- Job: in a small air ejector, this nozzle catches the first jet with the air it has drawn in, and blows both on as the second jet. 600 a year.
- z runs along the axis from the valve end. The first jet leaves a tip at z 15 with a 1.8 mm exit. The tip's cone is Ø8 at its root, on a face at z 9.
- The nozzle slides into a tube from that end: bore Ø12 to z 19.6, then a cone to Ø11 at 21. Keyways at ±Y, 3 wide and 13.6 over both, run to z 15.5 and end in a groove round the bore, Ø13.8 from z 14.5 to 16.5.
- The tube's own throat, Ø5.6, starts at 40.6.
- A rubber sleeve sits on it from z 21 to 24.5: inside Ø9.4 with flats 7.6 apart at ±Y. Its flaps, at ±X, run on to 36.5 with their inner faces 4.7 from the axis, and swing inward by 7°.
- The sleeve must keep its angle in the tube.
- Air enters from ±X between z 9.5 and 16.5.

The angle runs from tube to sleeve through this piece. Two legs, 2.8 mm wide, slide in the keyways and end 0.2 mm short of the face at z 9, which keeps the nozzle from backing out. Milling away all but the legs leaves ±X open for the air.

The sleeve's seat is Ø9.6 with flats 7.8 mm apart, 0.2 mm over the rubber each way, so the sleeve is stretched on and cannot turn.

The barrel is Ø11.95 and its cone seats in the tube's. The throat is 4.3 mm and straight, with a short flared mouth right behind the jet tip.

Outside, the nozzle narrows from 7 to 5.1 mm over its last 8 mm. A flap's tip swings in by about 1.4 mm, to 3.3 mm from the axis. A plain 7 mm outside would stop it at 3.5.

Turned from acetal, then milled for legs and flats.

CAD program (CadQuery, mm):

```python
"""Second nozzle."""

import cadquery as cq

LEAD_IN = 0.5
RUNNING = 0.05
EJECTOR_D = 16
NOZZLE_PLUG = 9
BODY_BORE = 12
FLAP_BORE = 11
STAGE_FROM = 16
STAGE_SEAT = 21
FLAP_ROOT = 24.5
STAGE_TO = 37
SEAT_FROM = 19.6  # the tube's cone starts here, at about 20 degrees to the axis; it leads the flaps in, and seats this nozzle
STAGE_D, STAGE_THROAT, STAGE_TIP_D, STAGE_TAPER = 7, 4.3, 5.1, 8
LEG_FROM, LEG_BORE, LEG_D, LEG_W = NOZZLE_PLUG + 0.2, 9, 13.4, 2.8  # two legs run in the tube's keyways and end 0.2 mm short of the face at z 9
FLAP_T = 0.8
FLAP_W = 7.6
STRETCH = 0.2


def rise(d, z, way=1, chamfer=LEAD_IN):
    """The chamfered edge at z of a diameter that runs on from there in the given way."""
    return [(d - 2 * chamfer, z), (d, z + way * chamfer)]


FLAP_SEAT_D = FLAP_BORE - 2 * FLAP_T + STRETCH
STAGE_OUTSIDE = [(STAGE_TIP_D, STAGE_TO), (STAGE_D, STAGE_TO - STAGE_TAPER), (STAGE_D, FLAP_ROOT), *rise(FLAP_SEAT_D, FLAP_ROOT, -1), (FLAP_SEAT_D, STAGE_SEAT),
                 (FLAP_BORE, STAGE_SEAT), (BODY_BORE - RUNNING, SEAT_FROM), (BODY_BORE - RUNNING, STAGE_FROM), (LEG_D, STAGE_FROM - 1), (LEG_D, LEG_FROM)]
STAGE_MOUTH = [(STAGE_THROAT + 2, STAGE_FROM), (STAGE_THROAT, STAGE_FROM + 1)]


def half_section(points):
    """What is revolved about Z: points (diameter, z)."""
    return cq.Workplane("XZ").polyline([(d / 2, z) for d, z in points]).close()


nozzle = half_section([*STAGE_OUTSIDE, (LEG_BORE, LEG_FROM), (LEG_BORE, STAGE_FROM), *STAGE_MOUTH, (STAGE_THROAT, STAGE_TO)]).revolve(360, (0, 0), (0, 1))

beside_legs = (  # leaves two legs
    cq.Workplane("XY", origin=(0, 0, STAGE_FROM))
    .rarray(LEG_W + EJECTOR_D, 1, 2, 1)
    .rect(EJECTOR_D, EJECTOR_D)
    .extrude(-STAGE_FROM)
)
beside_seat = (  # the seat's flats
    cq.Workplane("XY", origin=(0, 0, STAGE_SEAT))
    .rarray(1, FLAP_W + STRETCH + EJECTOR_D, 1, 2)
    .rect(EJECTOR_D, EJECTOR_D)
    .extrude(STAGE_SEAT)
)

result = nozzle.cut(beside_legs).cut(beside_seat)
```
